Two rubber and plastic hoses, 16 mm thick, rise through a notch in the steel work floor of a sandblast cabinet and rub on its cut edge whenever the operator moves the gun. This part covers that edge: 2 mm sheet, straight for 190 mm from the notch's inner corner to the floor's front edge, where the last 10 mm must stay free for a folded rim; a stiffening rib under the sheet begins 12 mm from the edge. It lives among flying grit and dust, should go on by hand and stay on without screws or glue, and 3,000 a year are needed.

The hoses need a soft, broad edge in place of cut steel. I use a U profile of extruded EPDM rubber, cut to 180 mm, which leaves the 10 mm at the rim free. A constant section needs only an extrusion die and a saw cut.

The slot is 1.2 mm wide and the sheet is 2 mm, so each lip is pushed open by 0.4 mm and pinches the steel. That holds the edging without glue or screws, and it can be pulled off when worn. The lips reach 10 mm over the sheet, which gives them grip and still leaves 2 mm to the rib.

The back puts 2 mm of rubber between the cut edge and the hoses. Its two corners are bevelled by 1 mm, so that a hose bending over the edge meets no sharp corner.

CAD program (CadQuery, mm):

```python
"""Floor edging. A rubber U profile, pushed on the notch's cut edge where the hoses rub."""

import cadquery as cq

FLOOR_SHEET = 2
EDGING_LENGTH, EDGING_GRIP, EDGING_WALL, EDGING_PINCH = 180, 10, 2, 0.4


def symmetric(half):
    return [*half, *[(-x, y) for x, y in reversed(half)]]


EDGING_SECTION = symmetric([
    (FLOOR_SHEET / 2 - EDGING_PINCH, 0),
    (FLOOR_SHEET / 2 - EDGING_PINCH, -EDGING_GRIP),
    (FLOOR_SHEET / 2 + EDGING_WALL, -EDGING_GRIP),
    (FLOOR_SHEET / 2 + EDGING_WALL, EDGING_WALL / 2),
    ((FLOOR_SHEET + EDGING_WALL) / 2, EDGING_WALL),
])

edging = cq.Workplane("XY").polyline(EDGING_SECTION).close().extrude(EDGING_LENGTH / 2, both=True)

result = edging
```
